- Closes the gear side of a toy's drive case and serves as the tray in which the train is built. Datum: motor axis, as (rearward, up) in mm.
- Three steel pins, 1.5 x 10, at (11.5, 0), (23.9, -1.5), (38.1, -4.5). This part alone holds them; a wall opposite steadies their tips.
- Gears on the pins: hubs 5 long, ending 0.5 from that opposite wall, on which thrust bosses stand 0.3 high. Tip diameters are 18.7, 20.7 and 10.2.
- The last gear must reach 1.7 past the rear of the case, at 41.5, to drive an outside gear.
- The mating frame has six-sided holes, 1.7 across the flats, at (-10.6, ±10.6) and (38.6, 4.9).
- Outside, a wall of the chassis stands 0.25 off the cover's floor. It ends 4 below the datum and 30.8 behind it.
- Worst pin load: about 9 N sideways, at the middle and last pins.
- Greased gears, to be visible from outside.
- Annual need: 50,000, without screws.

The pins stand in one piece, so their spacing comes from one mould and the gears can be dropped on from above. Clear ABS shows them running.

The cover is a tray 8.3 mm deep with 1.15 mm walls and a 1.25 mm floor. A pin needs more length to stand firmly than that leaves beside a 5 mm hub, so the seats, 4.2 mm in diameter, run out through the floor and hold each pin 3.3 mm deep. They stand out 1.6 mm: the middle one clears the top of the chassis's wall by 0.4 mm, and the last one lies behind that wall. Their holes are six-sided and 0.04 mm tight: the flats give way where a round hole might split. The seats' tops end 0.2 mm short of the hubs, as do the bosses opposite, which leaves 0.4 mm of float in all.

A window 10 mm high in the rear wall lets the last gear out. It is open at the rim, so it draws with the rest. A web joins that gear's seat to the rear wall, which avoids a thin blade of mould steel between them. Three 1.8 mm pegs press into the frame, and their pillars are cored from outside against sink.

The model, in FreeCAD:

```python
"""Gear cover. The tray in which the train is built: it holds all three pins.

It is drawn about the motor's axis: x rearward, y up, and z along the axis toward the frame, whose dividing wall meets the rim at z = DIVIDER_X.
In the names of sizes and in ahead_of, X, Y and Z are the whole toy's: sideways, rearward and up.
"""

import FreeCAD as App
import Part
from FreeCAD import Vector
from math import cos, pi, radians, sin, sqrt, tan

DRAFT = 1
LEAD = 0.3  # lead-in chamfer
WHEEL_D = 30
AXLE_Z = WHEEL_D / 2
REAR_Y = 130
MODULE = 0.5
PINION_TEETH, COMPOUND_TEETH, IDLER_TEETH, TRANSFER_TEETH, AXLE_TEETH = 10, 36, 40, 18, 26
MOTOR_Z, IDLER_Z = 19.5, 18
PIN_D, PIN_L, PIN_GAP = 1.5, 10, 0.25  # pressed home in the gear cover; their tips end that far short of the motor's face
PIN_BOSS_D, PIN_SEAT_D, PIN_FLOOR, PIN_GRIP = 3.6, 4.2, 0.9, 0.04  # bosses on the frame and in the cover; the grip of its six-sided holes
GEAR_HUB_L = 5
GEAR_FLOAT = 0.2
CASE_T, CASE_R, CASE_CORNER = 1.25, 13.5, 2.5
COVER_X = -11.5
DIVIDER_X = -3.2
MOTOR_X = DIVIDER_X + CASE_T
PIN_X = MOTOR_X - PIN_GAP - PIN_L
BOSS_H = 0.3  # thrust bosses on the divider
HUB_X = DIVIDER_X - BOSS_H - GEAR_FLOAT - GEAR_HUB_L
MOTOR_ROOM_L, GEAR_ROOM_L, CASE_SLOPE = 29, 41.5, 7
CASE_PEG_D = 1.8
CASE_PEG_L = 2.5
CASE_BOSS_D = 4.4
CASE_PEGS_FRONT = [(-10.6, -10.6), (-10.6, 10.6)]
GEAR_COVER_PEGS = CASE_PEGS_FRONT + [(38.6, 4.9)]
MESH_WINDOW = 10


def ahead_of(shaft, z, teeth):
    """The (y, z) of the shaft at height z that meshes with the given one; teeth: of both gears together."""
    return shaft[0] - sqrt((MODULE * teeth / 2) ** 2 - (z - shaft[1]) ** 2), z


AXLE_AT = (REAR_Y, AXLE_Z)
TRANSFER_AT = ahead_of(AXLE_AT, AXLE_Z, AXLE_TEETH + TRANSFER_TEETH)
IDLER_AT = ahead_of(TRANSFER_AT, IDLER_Z, TRANSFER_TEETH + IDLER_TEETH)
COMPOUND_AT = ahead_of(IDLER_AT, MOTOR_Z, IDLER_TEETH + PINION_TEETH)
MOTOR_AT = ahead_of(COMPOUND_AT, MOTOR_Z, COMPOUND_TEETH + PINION_TEETH)
MOTOR_Y = MOTOR_AT[0]
PINS = [(y - MOTOR_Y, z - MOTOR_Z) for y, z in (COMPOUND_AT, IDLER_AT, TRANSFER_AT)]


def hex_hole(across, depth):
    """A six-sided hole with a lead-in, from z = 0 upward: its flats are ribs that a round peg crushes."""
    corner_r = across / 2 / cos(pi / 6)
    points = [Vector(corner_r * cos(i * pi / 3), corner_r * sin(i * pi / 3), 0) for i in range(6)]
    hole = Part.Face(Part.makePolygon(points + points[:1])).extrude(Vector(0, 0, depth))
    return hole.fuse(Part.makeCone(across / 2 + LEAD, 0, across / 2 + LEAD))


def coring(d, depth):
    """A drafted hole that takes the lump out of a pillar, from z = 0 upward."""
    return Part.makeCone(d / 2, d / 2 - depth * tan(radians(DRAFT)), depth)


def peg(d, length):
    shank = Part.makeCylinder(d / 2, length - LEAD)
    return shank.fuse(Part.makeCone(d / 2, d / 2 - LEAD, LEAD, Vector(0, 0, length - LEAD)))


def room_outline(z, inset):
    r, end = CASE_R, GEAR_ROOM_L
    corners = [Vector(x, y, z) for x, y in
               ((-r, -r), (end, -r), (end, r - CASE_SLOPE), (MOTOR_ROOM_L, r), (-r, r))]
    bends = []  # start, middle and end of each corner's arc
    for i, corner in enumerate(corners):
        back = (corners[i - 1] - corner).normalize()
        ahead = (corners[(i + 1) % len(corners)] - corner).normalize()
        angle = back.getAngle(ahead)
        tip = corner + (back + ahead) * (inset / sin(angle))
        if corner.x == MOTOR_ROOM_L:  # this corner stays sharp
            bends.append((tip, None, tip))
            continue
        radius = CASE_CORNER - inset
        run = radius / tan(angle / 2)
        centre = tip + (back + ahead) * (radius / sin(angle))
        middle = centre + (tip - centre).normalize() * radius
        bends.append((tip + back * run, middle, tip + ahead * run))
    edges = []
    for i, (start, middle, finish) in enumerate(bends):
        edges.append(Part.LineSegment(bends[i - 1][2], start).toShape())
        if middle is not None:
            edges.append(Part.Arc(start, middle, finish).toShape())
    return Part.Wire(edges)


def gear_room(depth, inset=0, pillars=()):
    """The room sunk from the rim, narrowing by the draft; its pillars widen by it."""
    draft = depth * tan(radians(DRAFT))
    floor = DIVIDER_X - depth
    room = Part.makeLoft([room_outline(DIVIDER_X, inset), room_outline(floor, inset + draft)], True, True)
    for u, v in pillars:
        room = room.cut(Part.makeCone(CASE_BOSS_D / 2 + draft, CASE_BOSS_D / 2, depth, Vector(u, v, floor)))
    return room


def mesh_window():
    """The transfer gear reaches the axle's gear through this gap in the rear wall."""
    depth = DIVIDER_X - HUB_X - 1
    x, y = GEAR_ROOM_L, PINS[-1][1]
    sections = []
    for z, inset in ((DIVIDER_X, 0), (DIVIDER_X - depth, depth * tan(radians(DRAFT)))):
        a, b = 3 * CASE_T / 2 - inset, MESH_WINDOW / 2 - inset
        sections.append(Part.makePolygon([
            Vector(x - a, y - b, z), Vector(x + a, y - b, z), Vector(x + a, y + b, z),
            Vector(x - a, y + b, z), Vector(x - a, y - b, z)]))
    return Part.makeLoft(sections, True, True)


depth = DIVIDER_X - COVER_X
cover = gear_room(depth)
cover = cover.cut(gear_room(depth - CASE_T, CASE_T - 0.1, GEAR_COVER_PEGS))
cover = cover.cut(mesh_window())

top, end, r = HUB_X - GEAR_FLOAT, PIN_X - PIN_FLOOR, PIN_SEAT_D / 2
for u, v in PINS:
    seat = Part.makeCylinder(r, top - end - LEAD, Vector(u, v, end + LEAD))
    seat = seat.fuse(Part.makeCone(r - LEAD, r, LEAD, Vector(u, v, end)))
    cover = cover.fuse(seat)

# a web joins the last seat to the rear wall
u, v = PINS[-1]
web_z = COVER_X + CASE_T / 2
cover = cover.fuse(Part.makeBox(r + CASE_T / 2, PIN_BOSS_D, top - web_z, Vector(u, v - PIN_BOSS_D / 2, web_z)))
cover = cover.removeSplitter()

for u, v in PINS:
    hole = hex_hole(PIN_D - PIN_GRIP, top - PIN_X).rotated(Vector(0, 0, 0), Vector(1, 0, 0), 180)
    cover = cover.cut(hole.translated(Vector(u, v, top)))
for u, v in GEAR_COVER_PEGS:
    cover = cover.fuse(peg(CASE_PEG_D, CASE_PEG_L).translated(Vector(u, v, DIVIDER_X)))
for u, v in GEAR_COVER_PEGS:  # the pillars are cored
    cover = cover.cut(coring(CASE_PEG_D, depth - 2).translated(Vector(u, v, COVER_X)))

result = cover.removeSplitter()
Part.show(result)
```
